- Carries two sliding clamps that grip the back posts of a wheelchair.
- Datum: the middle of the bar. A steel carriage holds it over 47 mm to each side, with its section turned 11° from the column, in line with the chair's posts.
- Clamps: one a side, each body 125 mm long with 125 mm of travel. They need a straight guide that stops them turning, a stop at the inner end, and 14 mm at the outer end for a cap.
- Load: 625 N on each clamp, along the column and square to the bar. At the widest setting the post is 295 mm from the middle and about 80 mm in front of the clamp's guide.
- Hands and clothes brush past; splashes.
- 600 a year.

The clamps must slide but not turn, and the load both bends and twists the bar. A rectangular box tube serves all three. I stand the 30 mm side of a 30 × 20 × 2 mm section along the chair's posts, 11° off the direction of the load. At the carriage's edge the moment is 625 N × 248 mm = 155 N m. Its main share, 155 × cos 11° = 152 N m on about 1370 mm³, gives 111 MPa. The rest, 155 × sin 11° = 30 N m, bends the bar the weak way, on about 1070 mm³, and adds 28 MPa: at most 139 MPa at a corner. Twist adds some 39 MPa of shear, and S355 has room for both.

Each arm is 312 mm long: 48 mm to the clamp's inner position, 125 mm of body, 125 mm of travel and 14 mm for the cap. The arms bend 10.5° toward the chair at a 100 mm radius.

A reamed 3.98 mm hole in each arm takes a 4 mm pin as the inner stop. It runs through the middle of the 30 mm side, where bending stress is low. A small hole near each end takes the cap's screw. Zinc plating follows welding.

CAD program (build123d, mm):

```python
"""Crossbar."""

from math import cos, radians, sin
from build123d import *

SIDES = (1, -1)
BAR_AT, BAR_LEAN, BAR_SWEEP, BAR_SIZE, BAR_WALL = (712, -47), 11, 10.5, (30, 20), 2
BAR_KNEE, BAR_ARM, BAR_BEND_R = 62, 312, 100
CLAMP_AT, CLAMP_TRAVEL = 106, (-58, 67)
CLAMP_STOP_D, CLAMP_STOP_HOLE = 4, 3.98
CLAMP_LENGTH = 125


def about_y(x, z, angle):
    """A frame at (x, z) whose x rises by the angle."""
    return Pos(x, 0, z) * Rot(0, -angle, 0)


BAR = about_y(*BAR_AT, -BAR_LEAN)


def across(x, y, z, side=1):
    """A place on one side whose z points outward."""
    return Pos(x, side * y, z) * Rot(-90 * side, 0, 0)


def arm(side):
    """Along an arm of the crossbar, from its bend."""
    return BAR * Pos(0, side * BAR_KNEE, 0) * Rot(0, 0, 90 * side) * Rot(0, -BAR_SWEEP, 0)


ALONG_X = Rot(0, 90, 0)


def bore(at, along, d, depth):
    """A drilled hole from a point, to cut away."""
    return Solid.make_cylinder(d / 2, depth, Plane(at, z_dir=along))


def bar_path():
    end = Vector(0, BAR_KNEE + BAR_ARM * cos(radians(BAR_SWEEP)), BAR_ARM * sin(radians(BAR_SWEEP)))
    return [(0, -end.Y, end.Z), (0, -BAR_KNEE, 0), (0, BAR_KNEE, 0), tuple(end)]


BAR_STOP = CLAMP_AT + CLAMP_TRAVEL[0] - CLAMP_STOP_D / 2
BAR_R = 2.5
CAP_SKIRT = BAR_ARM - CLAMP_AT - CLAMP_LENGTH - CLAMP_TRAVEL[1]


def cap_place(side):
    return arm(side) * Pos(BAR_ARM, 0, 0) * ALONG_X * Rot(0, 0, 90 - 90 * side)


def bar_stop(side):
    return BAR.inverse() * arm(side) * Pos(BAR_STOP, 0, BAR_SIZE[1] / 2)


def crossbar_holes():
    way_in = lambda place: (tuple(place.position), tuple(-Plane(place).z_dir))
    caps = [BAR.inverse() * cap_place(k) * across(0, BAR_SIZE[0] / 2, -CAP_SKIRT / 2) for k in SIDES]
    return [(*way_in(bar_stop(k)), CLAMP_STOP_HOLE, BAR_SIZE[1], "ream") for k in SIDES] + [(*way_in(place), 2.3, 7, False) for place in caps]


path = bar_path()
with BuildPart() as bar:
    with BuildLine():
        FilletPolyline(*path, radius=BAR_BEND_R)
    with BuildSketch(Plane(path[0], x_dir=(1, 0, 0), z_dir=Vector(path[1]) - Vector(path[0]))):
        RectangleRounded(*BAR_SIZE, BAR_R)
        RectangleRounded(BAR_SIZE[0] - 2 * BAR_WALL, BAR_SIZE[1] - 2 * BAR_WALL, BAR_R - BAR_WALL, mode=Mode.SUBTRACT)
    sweep()
    add([bore(*hole[:4]) for hole in crossbar_holes()], mode=Mode.SUBTRACT)

result = bar.part
```
